The first gear of a servo's train, carried by the motor shaft.

- Datum: the motor's front face.
- Shaft: 1.5 diameter, knurled, ends at z 3.4. A boss 5.5 across stands round it up to z 1.
- Mating wheel: hard-anodised aluminium, 51 teeth, module 0.3, 20° pressure angle, profile shift −0.5, 9.0 mm away, from z 1.86 to 2.86.
- Ratio 5.67:1.
- Torque 21 mN·m at stall; 23,500 rpm unloaded; reverses constantly.
- Room: a bore of 5.5 diameter, closed at z 4.1.
- It must not slip on the shaft.
- 20,000 a year.

Centres of 9.0 at module 0.3 make 60 teeth in all, so the pinion has 9. That few would be undercut by the hob. A profile shift of +0.5 prevents this and matches the wheel's −0.5, which keeps the centre distance. The tips are cut 0.03 lower.

The tooth force is small, 21 mN·m / 1.35 mm = 16 N, so free-cutting brass will do. It turns and hobs quickly and yields onto the knurl when pressed on. The bore is 1.45 for the 1.5 shaft, with 0.4 mm of brass left under the tooth roots.

The pinion is 2 mm long. Flush with the shaft's end it spans z 1.4 to 3.4, so it clears the motor's boss by 0.4 and overlaps the 1 mm wheel by about 0.5 on each side. Small errors in height then don't matter.

The part in CadQuery (millimetres):

```python
"""Motor pinion. Its lower end lies on z = 0 here, which is 1.4 above the motor's front face."""

import math
import cadquery as cq

STAGE_1 = (0.3, 9, 51)
STAGE_2 = (0.3, 13, 47)
PRESSURE_ANGLE, SHIFT, THINNING, TOPPING, ROOT_ROUNDING = 20, 0.5, 0.01, 0.1, 0.15  # pinions +SHIFT and topped, wheels -SHIFT


def pinion_of(stage):
    return stage[0], stage[1], SHIFT


def wheel_of(stage):
    return stage[0], stage[2], -SHIFT


def thinning_of(gear):
    """Half a mesh's backlash; more in the two fast meshes, where the wheels' anodising and the motor's seat take some."""
    return {wheel_of(STAGE_1): 6 * THINNING, pinion_of(STAGE_2): 4 * THINNING}.get(gear, THINNING)


def tip_d(module, count, shift):
    return module * (count + 2 + 2 * shift - 2 * TOPPING * (shift > 0))


MOTOR_PINION_L, MOTOR_PINION_BORE = 2, 1.45


def polar(radius, radians):
    return radius * math.cos(radians), radius * math.sin(radians)


def teeth(module, count, shift, tight=0, across=None):
    """Involute teeth, the first on +x; across: their tips are turned down to that diameter; tight: they are that much thinner."""
    angle, pitch, thinning = math.radians(PRESSURE_ANGLE), module * count / 2, thinning_of((module, count, shift)) + tight
    base, root, tip = pitch * math.cos(angle), pitch + module * (shift - 1.25), (across or tip_d(module, count, shift)) / 2

    def half(radius):
        roll = math.acos(min(base / radius, 1))
        return (math.pi / 2 + 2 * shift * math.tan(angle) - thinning / module) / count + math.tan(angle) - angle - math.tan(roll) + roll

    heel = root + ROOT_ROUNDING * module
    foot = max(heel, base)
    radii = [heel] * (heel < base) + [foot + (tip - foot) * k / 4 for k in range(5)]
    step = math.tau / count
    outline = cq.Workplane("XY").moveTo(*polar(heel, -half(heel)))
    for k in range(count):
        rising, falling = ([polar(r, k * step + way * half(r)) for r in radii] for way in (-1, 1))
        if heel < base:
            outline = outline.lineTo(*rising[1])
        outline = (
            outline.spline(rising[-4:], includeCurrent=True)
            .threePointArc(polar(tip, k * step), falling[-1])
            .spline(falling[-5:-1][::-1], includeCurrent=True)
        )
        if heel < base:
            outline = outline.lineTo(*falling[0])
        outline = outline.threePointArc(polar(root, (k + 0.5) * step), polar(heel, (k + 1) * step - half(heel)))
    return outline.close()


result = (
    teeth(*pinion_of(STAGE_1))
    .extrude(MOTOR_PINION_L)
    .faces(">Z")
    .workplane(origin=(0, 0, 0))
    .hole(MOTOR_PINION_BORE)
)
```
